This piece steers the left front wheel of a model buggy: it joins kingpin, wheel axle and steering rod.

Origin: where the upright kingpin crosses the wheel axis. x outboard, y rearward, z up.

1. Sits in a fork 13 mm high, centred on z = 0. The 3 mm grooved kingpin turns in the fork and must be fast in this piece.
2. Holds a steel stub axle, 5.96 mm in diameter, whose seat runs from x = 12 inward to −4.5. The kingpin passes through a cross hole in it.
3. The axle's collar, 9 mm across, begins at x = 12 and has a flat 3.2 mm from its axis, square to the cross hole. The hole must come upright without a jig.
4. The wheel's bush begins at x = 15.
5. The rod's ball stands on a face at z = 3.4, at x = −1.5, y = 15, held by a 2.2 x 13 mm screw from above.
6. Loads: 25 N along the rod; 30 N upward at the tyre, x = 16.5.

Make one.

Two crossed bores and an offset lever make an awkward shape to mill, so this is a PA12 powder print with reamed bores.

An upright boss, 11.6 mm in diameter and 12.4 mm high, leaves 0.3 mm above and below in the fork. Its bore is 2.95 mm and grips the grooved kingpin. The axle slides into a 6 mm bore, and the kingpin then locks all three together.

The 11 mm barrel round the axle runs on to x = 14, but beyond 11.7 only a lug is left below the collar. The collar's flat lies on this lug with 0.1 mm to spare, which turns the cross hole upright before the pin goes in. The lug ends 1 mm short of the wheel's bush.

The lever to the ball is 6.4 mm wide and 8 mm deep. The rod's 25 N acts about 9 mm from the boss: 230 / 55 = 4 MPa.

CAD program (CadQuery, mm):

```python
"""Left knuckle, drawn where it stands in the car: the brief's origin is at (92, 0, 55) here."""

import math
import cadquery as cq

SKIN = 2
PLAY = 0.3  # between the barrel's end and the axle's collar
LEAD_IN = 0.4
SMALL_PILOT = 1.7
GRIP = 0.05  # of a knurled or grooved steel pin in reamed nylon

AXLE_Z = 55
BUSH_BORE = 6
KINGPIN_X, KINGPIN_D, KNUCKLE_Z, KNUCKLE_END = 92, 3, (48.8, 61.2), 104
STUB_FLAT = 3.2
TIE_Y = 15
KNUCKLE_BALL = (90.5, TIE_Y, 62)
BALL_H = 7.2

x, y, z = KNUCKLE_BALL
height = KNUCKLE_Z[1] - KNUCKLE_Z[0]
mouth = KNUCKLE_END - PLAY

knuckle = cq.Workplane("XY", origin=(KINGPIN_X, 0, KNUCKLE_Z[0])).circle(11.6 / 2).extrude(height)
barrel = (
    cq.Workplane("YZ", origin=(KINGPIN_X, 0, AXLE_Z))
    .circle(11 / 2)
    .extrude(KNUCKLE_END + SKIN - KINGPIN_X)
)
knuckle = knuckle.union(barrel)

# leaves a lug that clocks the stub axle
lug_top = AXLE_Z - STUB_FLAT - 0.1
knuckle = knuckle.cut(
    cq.Workplane("XY")
    .box(SKIN + PLAY, 12, KNUCKLE_Z[1] - lug_top, centered=(False, True, False))
    .translate((mouth, 0, lug_top))
)

# steering arm, from the kingpin to the ball
arm = (
    cq.Workplane("XY", origin=((KINGPIN_X + x) / 2, y / 2, z - BALL_H / 2))
    .slot2D(
        math.hypot(x - KINGPIN_X, y) + 6.4,
        6.4,
        math.degrees(math.atan2(y, x - KINGPIN_X)),
    )
    .extrude(-8)
)
knuckle = knuckle.union(arm)

# bores with a lead-in at the mouth
pin_bore = KINGPIN_D - GRIP
knuckle = (
    knuckle.copyWorkplane(cq.Workplane("XY", origin=(KINGPIN_X, 0, KNUCKLE_Z[1])))
    .cskHole(pin_bore, pin_bore + 2 * LEAD_IN, 90, depth=height)
    .copyWorkplane(cq.Workplane("YZ", origin=(mouth, 0, AXLE_Z)))
    .cskHole(BUSH_BORE, BUSH_BORE + 2 * LEAD_IN, 90, depth=mouth - (KINGPIN_X - 6))
)

# the lead-in's full width runs on over the lug as a shallow groove
knuckle = knuckle.cut(
    cq.Workplane("YZ", origin=(mouth, 0, AXLE_Z))
    .circle(BUSH_BORE / 2 + LEAD_IN)
    .extrude(2 * SKIN)
)

# pilot for the ball's screw
knuckle = knuckle.cut(
    cq.Workplane("XY", origin=KNUCKLE_BALL).circle(SMALL_PILOT / 2).extrude(-12)
)

result = knuckle
```
